- Holds a laser target and three small instruments inside a tunnelling shield's tail.
- Datum: the shield's axis. The steel shell has an inside radius of 722 mm.
- The target is a 190 mm square box, 330 mm long and 12 kg, that faces rearward. Its middle lies 460 mm above the axis and must be adjustable in height by about 10 mm. It has four M10 threads on a 120 mm square.
- Camera, lamp and gas detector face forward, at about 1 kg each. Each has a foot with two 9 mm holes, 100 mm apart.
- The target must not shift against the shell, since steering relies on it.
- Damp, with vibration from cutting. Six a year.

Since steering reads this target, I want one stiff plate fixed straight to the shell, with no bracket between. It is 15 mm mild steel, 600 wide, laser-cut with its upper edge to the shell's curve and welded there. It hangs down to 350 above the axis, just below the target.

The target's weight acts 165 behind the plate: 12 × 9.81 × 0.165 = 19 Nm. Across 600 × 15 that is about 1 MPa, so the thickness serves stiffness and threads.

Four upright slots, 11 wide, give the M10 screws 15 of travel up or down. The laser cuts them in the same pass as the outline.

Camera and lamp sit 200 to either side and 580 above the axis, and the gas detector is below the camera. Their M8 threads are tapped right through the plate, so no nuts are needed behind.

The part in CadQuery (millimetres):

```python
"""Target hanger."""

import cadquery as cq

WELD_GAP = 0.2
SHELL_R = 762
SHELL_WALL = 40
BORE_R = SHELL_R - SHELL_WALL
WALL_R = BORE_R - WELD_GAP  # of brackets that are laid against the wall
HANGER_T = 15
HANGER_W = 600
HANGER_LOW = 350
TARGET_UP, TARGET_BOLT, INSTRUMENT_BOLT = 460, 60, 50
INSTRUMENT_SPOTS = {"Camera": (580, -200), "Lamp": (580, 200), "Gas detector": (430, -200)}


def corners(across, along, x=0, y=0):
    """The screws of a foot: four, or two where they stand in one row."""
    return sorted({(x + i * across / 2, y + j * along / 2) for i in (-1, 1) for j in (-1, 1)})


CLEAR = {4: 4.5, 6: 6.6, 8: 9, 10: 11, 12: 13.5, 16: 17.5, 20: 22, 24: 26, 36: 39}

TARGET_SPOTS = corners(2 * TARGET_BOLT, 2 * TARGET_BOLT)
HANGER_HOLES = [spot for up, side in INSTRUMENT_SPOTS.values() for spot in corners(0, 2 * INSTRUMENT_BOLT, up - TARGET_UP, side)]

# Its origin is the middle of the target, which is set up or down in the slots. In the shield x points up, and z rearward.
low, top = HANGER_LOW - TARGET_UP, BORE_R - TARGET_UP
can = cq.Workplane("XY").center(-TARGET_UP, 0).circle(WALL_R).extrude(HANGER_T)

result = (
    cq.Workplane("XY")
    .box(top - low, HANGER_W, HANGER_T, centered=(False, True, False))
    .translate((low, 0, 0))
    .edges("|Z and <X")
    .chamfer(20)
    .intersect(can)
    .faces(">Z")
    .workplane(origin=(0, 0, 0))
    .pushPoints(TARGET_SPOTS)
    .slot2D(30 + CLEAR[10], CLEAR[10])
    .cutThruAll()
    .faces(">Z")
    .workplane(origin=(0, 0, 0))
    .pushPoints(HANGER_HOLES)
    .hole(8)
)
```
